Shoulder link of a 10 kg robot arm: it turns on the base and holds the upper arm between two cheeks. Datum: x along the turning axis from the arm's foot, z forward, y along the shoulder axis.

- The base ends at x = 200. Its reducer bolts on at x = 236: flange 142, pilot 100 x 8, twelve M5 on a 132 circle. A 150 mm shaft seal, 6 wide, sits at the base end.
- A stop nose on the base, 13 long round the axis and 9 thick, stands 13.6 high at radius 84. It must stop the link just past ±170°.
- Shoulder axis: x = 400, z = 25. The upper arm's barrel is 124 wide and 160 across; the arm folds 45° toward the base in front and swings over the top to 10° below level behind.
- Shoulder reducer and support bearing: 142 flanges seated at y = -76 and +76, on a 132 circle twelve M5 for the reducer and six for the bearing's trunnion, fitted from outside. A 120 mm shaft seal, 6 wide, sits in the cheek behind the reducer's flange.
- Motor leads pass inside.
- Gasketed covers shut both sides from x = 272, on faces at y = -96 and +96: six M3 at +96; two M3 and four M4 pillars at -96, where the pillars also carry a hose bracket.
- The link also takes two M4 stop buffers for the upper arm on the gap's floor, an M4 earth screw, and a 3 mm gauge seat at each axis.
- Peak torque: 433 N m at the base, 459 at the shoulder.
- Dust and spray. 50 a year.

At 50 a year, a hollow fork is cheapest as a sand casting in A356 with its seats milled. The pattern parts on the middle plane, and the skin leans in by 1.5°. Walls are 8 mm.

The cheeks stand 128 apart, 2 mm clear of the barrel on each side. The gap's floor lies 115 from the shoulder axis and slopes back in front, where the upper arm folds down. Both cheeks are open outside, so the core comes out and reducer, bearing and leads go in.

Twelve M5 at 6.4 kN with friction of 0.15 hold 12 x 6,400 x 0.15 x 0.066 = 760 N m, against 459.

The stop nose runs in a groove 12 wide and 12 deep that sweeps 343°. The 13 mm of metal left between its ends takes 433 / 0.084 = 5.2 kN, about 33 MPa in shear at its root.

Webs join each bearing ring to the outer rim round the cheek's end, so no thin fin of sand has to stand between them.

The model, in build123d:

```python
"""Column. X runs along axis 1, Z forward."""

import math
from collections import namedtuple
from functools import cache
from build123d import *

SHOULDER_OUT = 25
SHOULDER_UP = 400
UPPER_LENGTH = 560
FOREARM_LENGTH = 515
DRAFT = 1.5
COLUMN_ROWS = ((196, -94, 94, 94, 0.55), (245, -93, 97, 99, 0.62), (300, -79, 106, 113, 0.82), (355, -66, 113, 123, 0.96), (SHOULDER_UP, -65, 115, 125, 1))
UPPER_ROWS = ((0, -80, 80, 60, 1), (90, -69, 72, 60, 1), (200, -57, 60, 58, 0.92), (290, -55, 57, 66, 0.9), (380, -58, 60, 90, 0.95), (460, -65, 66, 104, 1), (UPPER_LENGTH, -70, 70, 106, 1))
ELBOW_ROWS = ((-98, 22, 52, 14, 0.7), (-94, 4, 68, 30, 0.8), (-74, -22, 82, 43, 0.92), (-40, -48, 89, 47, 1), (0, -62, 90, 48, 1), (60, -44, 89, 48, 0.9), (130, -19, 86, 49, 0.65), (210, -15, 85, 50, 0.55))
FOREARM_ROWS = ((211, -50, 50, 50, 0.55), (260, -50, 50, 53, 0.65), (310, -48, 48, 65, 0.95), (350, -47, 47, 69, 1), (440, -47, 47, 69, 1), (FOREARM_LENGTH, -50, 50, 69, 1))
WRIST_ROWS = ((0, -44, 44, 31, 1), (28, -41, 41, 32, 0.95), (48, -35, 35, 35, 0.58), (59, -35, 35, 35, 0.55))
Fork = namedtuple("Fork", "rows wall gap floor fillet seat face start sill screws drive")
COLUMN = Fork(COLUMN_ROWS, 8, 64, ((285, -150), (285, 37), (202, 120), (202, 150)), 1.5, 76, 96, 272, 30, (310,), -1)
UPPER = Fork(UPPER_ROWS, 7, 52, ((320, -100), (432, 0), (404, 100)), 18, 60, 78, 378, 8, (410, 480), 1)
FOREARM = Fork(FOREARM_ROWS, 5, 36.5, ((440, -80), (440, 80)), 8, 37, 46, 300, 8, (316, 440), 1)
COVER_SEAT = 4
COVER_INSET = 3.3
COVER_ANGLES = (-90, -30, 30, 90)
CAST_BOSS, SILL_WALL = {3: 8.5, 4: 10}, 5  # the castings' bosses by thread, and their sills under the covers' ends: lean, so that the wall can feed them
BASE_D = 186
BASE_HEIGHT = 200
EARTH_BOSS = (20, 14)
EARTH_STOCK = 1.5
EARTH_SEAT = (12, 10)
GAUGE_SEAT = (3, 3)  # reamed
COLUMN_FOOT, COLUMN_POCKET, COLUMN_DECK = 202, 150, 248
STOP_RADIUS = 84
STOP_SWEEP = 171.5
STOP_GROOVE = (12, 12)
BUFFERS = {COLUMN: (-70, 85), UPPER: (-26, 42), FOREARM: (-11, 11)}  # across each fork's floor, just beyond the axis's range
RECESS = 2
RING_STOCK = 5
RING_WEBS = {COLUMN: 35}  # from this far short of the axis a web joins each bearing ring to the rim, so that no thin sand stands between them
ELBOW_BACK = -70
CARRIER_D = 100
CARRIER_RING = 12
FOREARM_POCKET = 88
FOREARM_DECK = 245
WRIST_BOSS = (94, 30)
WRIST_STEP = 49
WRIST_NOSE = 56
MOTOR_FACE = 38
CARTRIDGE_D = 72
WRIST_BEARING = (50, 80, 10)
LEAD, SEAL_SHOULDER = 0.5, (1.5, 1)  # lead-in chamfer; height and thickness of the shoulder that a seal is pressed against
Reducer = namedtuple("Reducer", "size length flange_d flange_t flange_circle flange_m bolts out_d out_circle out_m out_bolts spigot_d spigot_t hub_d cup")
SIZE_32 = Reducer(32, 38, 142, 22, 132, 5, 12, 110, 100, 5, 16, 100, 8, 45, 35)
SEAL_BORE = {32: 120, 25: 93, 17: 67, 14: 59}
SEALS = {"A1 lip seal": (110, COLUMN_POCKET, 6), "A2 lip seal": (110, SEAL_BORE[32], 6), "A3 lip seal": (85, SEAL_BORE[25], 5),
         "A4 lip seal": (60, FOREARM_POCKET, 4), "A5 lip seal": (60, SEAL_BORE[17], 4), "A5 wiper": (CARTRIDGE_D, WRIST_BEARING[1], 4), "A6 lip seal": (54, SEAL_BORE[14], 4)}
PITCH = {3: 0.5, 4: 0.7, 5: 0.8, 6: 1, 8: 1.25, 10: 1.5, 12: 1.75, 20: 2.5}
PILLAR_STUD = 7


def level(origin, z, x):
    return Plane(origin, x_dir=x, z_dir=z)


def facing(side, x=0, z=0):
    """The plane across a Y axis at x, z that looks to +Y (side 1) or -Y (side -1)."""
    return level((x, 0, z), (0, side, 0), (1, 0, 0))


def across(x=0, z=0, way=1):
    """The plane across an X axis at height z."""
    return level((x, 0, z), (way, 0, 0), (0, way, 0))


def circle_of(d, count, start=None):
    start = 180 / count if start is None else start
    return [(d / 2 * math.cos(a), d / 2 * math.sin(a)) for a in (math.radians(start + 360 * k / count) for k in range(count))]


CENTRE = ((0, 0),)


def turned(profile, at=Plane.XY, mode=Mode.ADD):
    """Revolves (radius, height) points about the plane's normal."""
    with BuildSketch(level(at.origin, -at.y_dir, at.x_dir)) as section:
        Polygon(*profile, align=None)
    revolve(section.sketch, Axis(at.origin, at.z_dir), mode=mode)


def disc(d, z0, z1, spots=CENTRE, at=Plane.XY, mode=Mode.ADD):
    with BuildSketch(at.offset(z0)) as plan:
        with Locations(*spots):
            Circle(d / 2)
    extrude(plan.sketch, z1 - z0, mode=mode)


def bore(d, z0, z1, spots=CENTRE, at=Plane.XY):
    disc(d, z0, z1, spots, at, Mode.SUBTRACT)


def seat(d, floor, mouth, at=Plane.XY):
    """A bore with a shoulder to stop on and a lead-in at its mouth."""
    turned([(0, floor), (d / 2, floor), (d / 2, mouth - LEAD), (d / 2 + LEAD, mouth), (0, mouth)], at, Mode.SUBTRACT)


def tap(m, mouth, depth, spots=CENTRE, at=Plane.XY):
    """Blind tapped holes, drilled three pitches deeper than the thread."""
    bore(m, mouth - depth, mouth, spots, at)
    bore(m - PITCH[m], mouth - depth - 3 * PITCH[m], mouth, spots, at)


def slab(w, h, z0, z1, r=0, spots=CENTRE, at=Plane.XY, mode=Mode.ADD, taper=0):
    with BuildSketch(at.offset(z0)) as plan:
        with Locations(*spots):
            RectangleRounded(w, h, r) if r else Rectangle(w, h)
    extrude(plan.sketch, z1 - z0, taper=taper, mode=mode)


def block(x, y, z, mode=Mode.ADD):
    slab(x[1] - x[0], abs(y[1] - y[0]), *z, spots=[(sum(x) / 2, sum(y) / 2)], mode=mode)


def flange_spots(unit, drive=True):
    """A trunnion takes every second screw."""
    return circle_of(unit.flange_circle, unit.bolts)[::1 if drive else 2]


def even(rows, barrels, count=24):
    """Rows at even steps, on curves that never overshoot the given ones and run level into a barrel."""
    steps = [math.hypot(b[0] - a[0], max(abs(v - u) for u, v in zip(a[1:4], b[1:4]))) for a, b in zip(rows, rows[1:])]
    rates = [[(v - u) / h for u, v in zip(a, b)] for a, b, h in zip(rows, rows[1:], steps)]
    ends = [[rate[0], 0, 0, 0, 0] if barrel else rate for rate, barrel in zip((rates[0], rates[-1]), barrels)]
    slopes = [ends[0], *([2 * p * q / (p + q) if p * q > 0 else 0 for p, q in zip(a, b)] for a, b in zip(rates, rates[1:])), ends[1]]
    out = []
    for i in range(count):
        s, k = i * sum(steps) / (count - 1), 0
        while k < len(steps) - 1 and s > steps[k]:
            s, k = s - steps[k], k + 1
        t, h = min(s / steps[k], 1), steps[k]
        out.append(tuple((1 + 2 * t) * (1 - t) ** 2 * a + t * (1 - t) ** 2 * h * p + t * t * (3 - 2 * t) * b + t * t * (t - 1) * h * q
                         for a, b, p, q in zip(rows[k], rows[k + 1], slopes[k], slopes[k + 1])))
    return out


def quarters(row):
    """The four curves of a row's section; they lean in from the parting, y = 0, by the draft."""
    x, low, high, wide, full = row
    mid, half, lean = (low + high) / 2, (high - low) / 2, math.tan(math.radians(DRAFT)) * full * wide
    curve = [(0, half), (full * wide, half - lean), (wide, full * (half - lean)), (wide, 0)]
    return [Edge.make_bezier(*[(x, sy * y, mid + sz * z) for y, z in curve[::sy * sz]]) for sy, sz in ((1, 1), (1, -1), (-1, -1), (-1, 1))]


def half_height(row, y):
    """Half the height of a row's section at y."""
    curve = quarters(row)[0]
    return min((curve @ (k / 400) for k in range(401)), key=lambda p: abs(p.Y - y)).Z - (row[1] + row[2]) / 2


@cache
def skin(rows, barrels=(False, False)):
    """A smooth solid along X through the rows; a barrel closes an end round a joint's Y axis."""
    stations = even(rows, barrels)
    trunk = Solid.make_loft([Wire(quarters(row)) for row in stations])
    faces = [face for face in trunk.faces() if face.bounding_box().size.X > 1]
    for row, barrel, way in zip((stations[0], stations[-1]), barrels, (-1, 1)):
        edges, axis = quarters(row), Axis((row[0], 0, (row[1] + row[2]) / 2), (0, way, 0))
        faces += [Face.revolve(edges[k], 180, axis) for k in (0, 3)] if barrel else [Face(Wire(edges))]
    return Solid(Shell(faces)).fix()


def inset(rows, wall):
    return tuple((x, low + wall, high - wall, wide - wall, full) for x, low, high, wide, full in rows)


def fork_skin(fork, wall=0):
    return skin(inset(fork.rows, wall), (fork is UPPER, True))


def fork_axis(fork, side):
    x, low, high = fork.rows[-1][:3]
    return facing(side, x, (low + high) / 2)


@cache
def fork_gap(fork, grow=0):
    """The space between a fork's cheeks, grown by a wall where it bounds the room inside."""
    far = fork.rows[-1][0] + 150
    with BuildPart() as gap:
        with BuildSketch(Plane.XZ) as side:
            Polygon(*[(x - 1.3 * grow, z) for x, z in fork.floor], (far, fork.floor[-1][1]), (far, fork.floor[0][1]), align=None)
            if len(fork.floor) > 2:
                fillet(side.vertices().sort_by_distance((*fork.floor[1], 0))[0], 30 - grow)
        extrude(amount=fork.gap + grow, both=True)
        cheeks = gap.faces().filter_by(Axis.Y).edges()
        fillet([e for e in cheeks if e.center().X < far - 1 and fork.floor[0][1] + 1 < e.center().Z < fork.floor[:3][-1][1] - 1], fork.fillet + grow)
    return gap.part


@cache
def cover_screws(fork):
    """(x, z) of a side cover's screws, just inside its outline."""
    def reach(row):
        return half_height(row, fork.face + COVER_SEAT) - COVER_INSET

    stations, spots = even(fork.rows, (fork is UPPER, True), 400), []
    for x in fork.screws:
        row = min(stations, key=lambda r: abs(r[0] - x))
        spots += [(x, round((row[1] + row[2]) / 2 + way * reach(row), 1)) for way in (-1, 1)]
    hub, radius = fork_axis(fork, 1).origin, round(reach(fork.rows[-1]), 1)
    return spots + [(hub.X + radius * math.cos(math.radians(a)), hub.Z + radius * math.sin(math.radians(a))) for a in COVER_ANGLES]


def bracket_legs(fork, side):
    """The four places on a drive cover where a hose bracket's pillars stand in for its screws."""
    spots = cover_screws(fork)
    return [*spots[:2], spots[-2], spots[-3]] if side == fork.drive and fork is not FOREARM else []


def plain_screws(fork, side):
    return [spot for spot in cover_screws(fork) if spot not in bracket_legs(fork, side)]


EARTH_PLANES = {COLUMN: level((320, COLUMN.gap + EARTH_BOSS[1], -40), (0, 1, 0), (-1, 0, 0)),
                UPPER: level((478, -UPPER.gap - EARTH_BOSS[1], -36), (0, -1, 0), (1, 0, 0)),
                ELBOW_ROWS: level((ELBOW_BACK, -31, 30), (-1, 0, 0), (0, 0, 1)),
                FOREARM: level((354, MOTOR_FACE, -33), (0, 1, 0), (0, 0, -1))}


def earth_boss(link, stock=EARTH_STOCK):
    bore(EARTH_BOSS[0], -EARTH_BOSS[1], stock, at=EARTH_PLANES[link])


def earth_seat(link):
    with BuildSketch(EARTH_PLANES[link]) as plan:
        with Locations((0, EARTH_SEAT[0] / 2)):
            SlotCenterToCenter(*EARTH_SEAT, rotation=90)
    extrude(plan.sketch, 2, mode=Mode.SUBTRACT)
    tap(4, 0, 8, at=EARTH_PLANES[link])


@cache
def gauge_planes(piece):
    """Mastering: a reamed seat on each side of every joint takes a two-pin gauge with the upper arm upright and the other axes at 0."""
    def radial(x, y, z, way):
        return level((x, y, round(z, 1)), way, (1, 0, 0))

    slant = circle_of(2, 4)[0]
    return {"Base": [across(BASE_D / 2, BASE_HEIGHT - 8)],
            "Column": [radial(222, 0, 95, (0, 0, 1)), radial(SHOULDER_UP, -70, SHOULDER_OUT + half_height(COLUMN_ROWS[-1], 70), (0, 0, 1))],
            "Upper arm": [radial(0, 25, -half_height(UPPER_ROWS[0], 25), (0, 0, -1)), radial(UPPER_LENGTH, 58, -half_height(UPPER_ROWS[-1], 58), (0, 0, -1))],
            "Elbow housing": [radial(0, 20, 14 - half_height(ELBOW_ROWS[4], 20), (0, 0, -1))],
            "Forearm carrier": [level((0, 0, RECESS - CARRIER_RING / 2), (*slant, 0), (0, 0, 1)).offset(CARRIER_D / 2)],
            "Forearm": [radial(FOREARM_DECK - 5, 0, 0, (0, *slant)).offset(51.5), radial(FOREARM_LENGTH, WRIST_BOSS[1] + 3.2, WRIST_BOSS[0] / 2, (0, 0, 1))],
            "Wrist body": [radial(0, 12, half_height(WRIST_ROWS[0], 12), (0, 0, 1)), radial((WRIST_STEP + WRIST_NOSE) / 2, WRIST_ROWS[-1][3], 0, (0, 1, 0))]}[piece]


def gauge_seats(piece):
    for at in gauge_planes(piece):
        bore(GAUGE_SEAT[0], -GAUGE_SEAT[1], 1.5, at=at)


def sided(spots, side):
    """(x, z) places as seen on a facing plane."""
    return [(x, -side * z) for x, z in spots]


def cover_zone(fork, side, x, y, mode):
    block((x, fork.rows[-1][0] + 150), (side * y, side * 200), (-200, 200), mode)


@cache
def fork_room(fork, unit):
    """The hollow of a forked link, less the cheeks' seats, the screw bosses and the sill at the covers' start."""
    with BuildPart() as room:
        add(fork_skin(fork, fork.wall))
        add(fork_gap(fork, fork.wall), mode=Mode.SUBTRACT)
        for side in (1, -1):
            if unit:
                bore(unit.flange_d + 12, fork.gap, fork.seat + RING_STOCK, at=fork_axis(fork, side))
            if fork in RING_WEBS:
                block((fork.rows[-1][0] - RING_WEBS[fork], fork.rows[-1][0] + 150), (side * fork.gap, side * (fork.seat + RING_STOCK)), (-200, 200), Mode.SUBTRACT)
            for m, spots in ((3, plain_screws(fork, side)), (4, bracket_legs(fork, side))):
                if spots:
                    bore(CAST_BOSS[m], fork.face - 12, fork.face + 40, sided(spots, side), facing(side))
            block((fork.start - SILL_WALL, fork.start + fork.sill), (side * (fork.face - SILL_WALL), side * 200), (-200, 200), Mode.SUBTRACT)
        earth_boss(fork)
    return room.part


def fork_casting(fork, room):
    add(fork_skin(fork))
    add(fork_gap(fork), mode=Mode.SUBTRACT)
    for side in (1, -1):
        cover_zone(fork, side, fork.start, fork.face, Mode.SUBTRACT)
    add(room, mode=Mode.SUBTRACT)
    for side in (1, -1):
        tap(3, fork.face, 7, sided(plain_screws(fork, side), side), facing(side))
        if legs := bracket_legs(fork, side):
            tap(4, fork.face, PILLAR_STUD + 1.2, sided(legs, side), facing(side))
    earth_seat(fork)


def seal_seat(d, inner, mouth, at):
    """A through bore with a shoulder for the seal at its inner end."""
    seat(d, inner + SEAL_SHOULDER[1], mouth, at)
    bore(d - 2 * SEAL_SHOULDER[0], inner, mouth, at=at)


def cheek_seat(fork, unit, side, inner):
    """The pocket, seal bore and tapped circle that take a reducer's flange or a trunnion from outside."""
    at = fork_axis(fork, side)
    if fork is FOREARM:
        seat(unit.flange_d, fork.seat, fork.face, at)
    else:
        bore(unit.flange_d, fork.seat, fork.seat + 4, at=at)
        bore(unit.flange_d + 2, fork.seat + 4, fork.face, at=at)
    (seal_seat if side == fork.drive else seat)(SEAL_BORE[unit.size], inner, fork.seat, at)
    bore(unit.flange_m, inner, fork.seat, flange_spots(unit, side == fork.drive), at)


def skirt_seat(unit, foot, face, deck, seal):
    """The pocket in a link's foot that hides a reducer, with its pilot and tapped circle."""
    at = across(way=-1)
    seat(seal[1], -foot - seal[2], -foot, at)
    bore(seal[1] - 2 * SEAL_SHOULDER[0], -face, -foot, at=at)
    seat(unit.spigot_d, -deck, -face, at)
    tap(unit.flange_m, -face, 1.5 * unit.flange_m + 1.5, circle_of(unit.flange_circle, unit.bolts), at)


A1_FACE = BASE_HEIGHT - RECESS


def buffer_planes(fork):
    planes = []
    for z in BUFFERS[fork]:
        (x0, z0), (x1, z1) = next(pair for pair in zip(fork.floor, fork.floor[1:]) if z < pair[1][1])
        planes.append(level((x0 + (x1 - x0) * (z - z0) / (z1 - z0), 0, z), (z1 - z0, 0, x0 - x1), (0, 1, 0)))
    return planes


@cache
def column_room():
    with BuildPart() as room:
        add(fork_room(COLUMN, SIZE_32))
        bore(400, 0, COLUMN_DECK, at=across())
    return room.part


with BuildPart() as column:
    fork_casting(COLUMN, column_room())
    bore(400, 0, COLUMN_FOOT, at=across())
    skirt_seat(SIZE_32, COLUMN_FOOT, A1_FACE + SIZE_32.length, COLUMN_DECK, SEALS["A1 lip seal"])
    for side in (1, -1):
        cheek_seat(COLUMN, SIZE_32, side, COLUMN.gap)
    # The base's stop dog runs in this groove and stops axis 1 at its ends.
    with BuildSketch(across(COLUMN_FOOT)):
        SlotArc(Edge.make_circle(STOP_RADIUS, start_angle=-90 - STOP_SWEEP, end_angle=-90 + STOP_SWEEP), STOP_GROOVE[0])
    extrude(amount=STOP_GROOVE[1], dir=(1, 0, 0), mode=Mode.SUBTRACT)
    bore(4, -12, 0, at=buffer_planes(COLUMN)[0])
    tap(4, 0, 7, at=buffer_planes(COLUMN)[1])
    gauge_seats("Column")

result = column.part
```
